- Holds a swinging arm on its spindle for the life of the unit; never taken off.
- Datum: pivot axis, z = 0 at the spindle's end shoulder; the plate lies on the negative side.
- Spindle: aluminium, 24 mm diameter down to the shoulder, then a hexagon 18 mm across flats with 3 mm corner radii, to z -4.3.
- Nothing may stand below z -4.5.
- Thrust washer above it: 24.4 mm hole, 36 mm outside.
- Recess in the arm round it: 38 mm diameter, turning 36°.
- Axial load about 250 N, steady; drag from the washer up to 0.8 N·m, back and forth.
- Salt and damp. We need 100,000 a year.

The drag reverses with every stroke and would work a round plate loose, so the hole is a hexagon, 18.1 mm across flats on the spindle's 18 mm. Its corners are rounded by 3 mm like the spindle's.

At 36 mm diameter the plate supports the whole washer and clears the turning recess by 1 mm. It is 2.5 mm thick, which leaves 1.8 mm of the hexagon standing below it. That aluminium can be staked over the rim of the hole, with no screw or ring to buy.

The plate is flat and of one thickness, so DC01 steel is pierced and blanked in one stroke. It is then tumbled, as a burr would cut the washer, and zinc plated against salt.

The part in CadQuery (millimetres):

```python
"""Retaining plate. Here z = 0 is its lower face, which lies at z -2.5 from the spindle's shoulder."""

import math

import cadquery as cq

COLLAR_CORNER = 3
PLATE_D = 36
PLATE_T = 2.5
PLATE_AF = 18.1


def hexagon(across):
    radius = across / 2 / math.cos(math.radians(30))
    corners = [
        (radius * math.cos(math.radians(a)), radius * math.sin(math.radians(a)))
        for a in range(30, 390, 60)
    ]
    return (
        cq.Workplane("XY")
        .polyline(corners)
        .close()
        .extrude(PLATE_T)
        .edges("|Z")
        .fillet(COLLAR_CORNER)
    )


plate = (
    cq.Workplane("XY")
    .circle(PLATE_D / 2)
    .extrude(PLATE_T)
    .cut(hexagon(PLATE_AF))
)

result = plate
```
